In each arm of a small drone a motor lies flat and turns an upright rotor shaft at up to 7,400 rpm; this gear sits on that shaft. The pinion has 9 teeth of module 0.3, pressure angle 20°, profile shift 0.3, and spans 5.7 to 8.7 mm from the rotor axis. The ratio must be 5.33. Heights count from the pinion's axis. The shaft's knurled seat is 1.6 mm across and rises from a 2.6 mm head at −0.4 mm, and a bronze bush flange of 4 mm faces down at +3.1 mm. Lift of 0.36 N pulls the shaft upward, and that flange must take it. Peak torque is 6 mN·m, with no lubricant. The housing leaves an 8.4 mm radius. Four per aircraft make 800,000 a year.

A ratio of 5.33 on nine teeth means 48 teeth. They face down onto the pinion, on a rim from 7.1 to 8.1 mm radius, inside the pinion's length and the housing. Acetal runs dry against other plastics, and injection moulding gives finished teeth at no extra step.

The 3.8 mm hub is 3.5 mm long and fills the space between shaft head and bush flange. Lift and the pinion's separating force both push it up against the flange, so the hub's top face sets the depth of mesh. Backlash is 0.12 mm. The 1.54 mm bore presses on the knurl.

At 6 mN·m the teeth carry 6/7.6 = 0.8 N. A tooth is about 0.84 mm thick at its root, 0.7 mm high and 1 mm wide, so it sees 6 × 0.8 × 0.7/0.84² = 5 MPa, low for acetal.

Six spokes in a 0.9 mm web keep the spinning mass down and the sections even.

The model, in CadQuery:

```python
"""Crown gear, teeth down. z runs up the rotor axis; the pinion's axis lies at z = MOTOR_Z, 5 mm above the origin."""

import math
import cadquery as cq

MOTOR_Z = 5
MODULE, PINION_TEETH, CROWN_TEETH, PRESSURE_ANGLE, SHIFT, BACKLASH = 0.3, 9, 48, 20, 0.3, 0.12
CROWN_RIM, CROWN_WEB_Z, CROWN_HUB_D, CROWN_HUB_Z, SPOKES = (7.1, 8.1), (7.05, 7.95), 3.8, (4.6, 8.1), 6
GEAR_SEAT = (1.6, 7.8)
GRIP = 0.06


def polar(r, degrees):
    return r * math.cos(math.radians(degrees)), r * math.sin(math.radians(degrees))


PINION_R = MODULE * PINION_TEETH / 2
BASE_R = PINION_R * math.cos(math.radians(PRESSURE_ANGLE))
PINION_TIP, PINION_ROOT = PINION_R + MODULE * (1 + SHIFT), PINION_R - MODULE * (1.25 - SHIFT)
RATIO = CROWN_TEETH / PINION_TEETH


def half_tooth(r):
    """Half the angle of a pinion's tooth at radius r, in radians."""
    involute = lambda a: math.tan(a) - a
    pressure = math.radians(PRESSURE_ANGLE)
    return (math.pi / 2 + 2 * SHIFT * math.tan(pressure)) / PINION_TEETH + involute(pressure) - involute(math.acos(min(BASE_R / r, 1)))


CROWN_TIP_Z, CROWN_ROOT_Z = MOTOR_Z + PINION_ROOT + 0.12, MOTOR_Z + PINION_TIP + 0.14


def crown_gap(r):
    """A tooth space at radius r, where the crown meets the pinion like a rack; the flanks lean more toward the rim."""
    rolling = r / RATIO
    lean = math.tan(math.acos(BASE_R / rolling))
    half = lambda z: max(rolling * half_tooth(rolling) + BACKLASH / 2 + (MOTOR_Z + rolling - z) * lean, 0.04)
    corners = [(side * half(z), z) for side, z in ((1, CROWN_ROOT_Z), (1, CROWN_TIP_Z - 0.02), (-1, CROWN_TIP_Z - 0.02), (-1, CROWN_ROOT_Z))]
    return cq.Workplane("YZ", origin=(r, 0, 0)).polyline(corners).close().val()


def around(shape, count):
    return cq.Workplane("XY").polarArray(0, 0, 360, count).eachpoint(lambda loc: shape.moved(loc))


def spoke_windows(z0, z1):
    inner, outer, half = CROWN_HUB_D / 2 + 0.7, CROWN_RIM[0] - 0.4, 180 / SPOKES
    window = (
        cq.Workplane("XY", origin=(0, 0, z0))
        .polyline([polar(inner, 11 - half), polar(outer, 4.5 - half), polar(outer + 0.1, 0), polar(outer, half - 4.5), polar(inner, half - 11)])
        .close()
        .extrude(z1 - z0)
        .edges("|Z").filter(lambda e: inner < e.Center().x < outer).fillet(0.4)
        .edges("|Z").filter(lambda e: e.Center().x > outer).fillet(4)
    )
    return around(window.val(), SPOKES)


(inner, outer), (web0, web1), (hub0, hub1), bore = CROWN_RIM, CROWN_WEB_Z, CROWN_HUB_Z, (GEAR_SEAT[0] - GRIP) / 2
gap = cq.Solid.makeLoft([crown_gap(inner - 0.05), crown_gap(outer + 0.05)], True)
result = (
    cq.Workplane("XZ")
    .polyline([(bore + 0.2, hub0), (CROWN_HUB_D / 2 - 0.05, hub0), (CROWN_HUB_D / 2, web0), (inner, web0), (inner, CROWN_TIP_Z), (outer, CROWN_TIP_Z), (outer, web1),
               (CROWN_HUB_D / 2, web1), (CROWN_HUB_D / 2 - 0.1, hub1), (bore, hub1), (bore, hub0 + 0.3)])
    .close()
    .revolve(360, (0, 0, 0), (0, 1, 0))
    .cut(around(gap, CROWN_TEETH))
    .cut(spoke_windows(web0 - 0.1, web1 + 0.1))
)
```
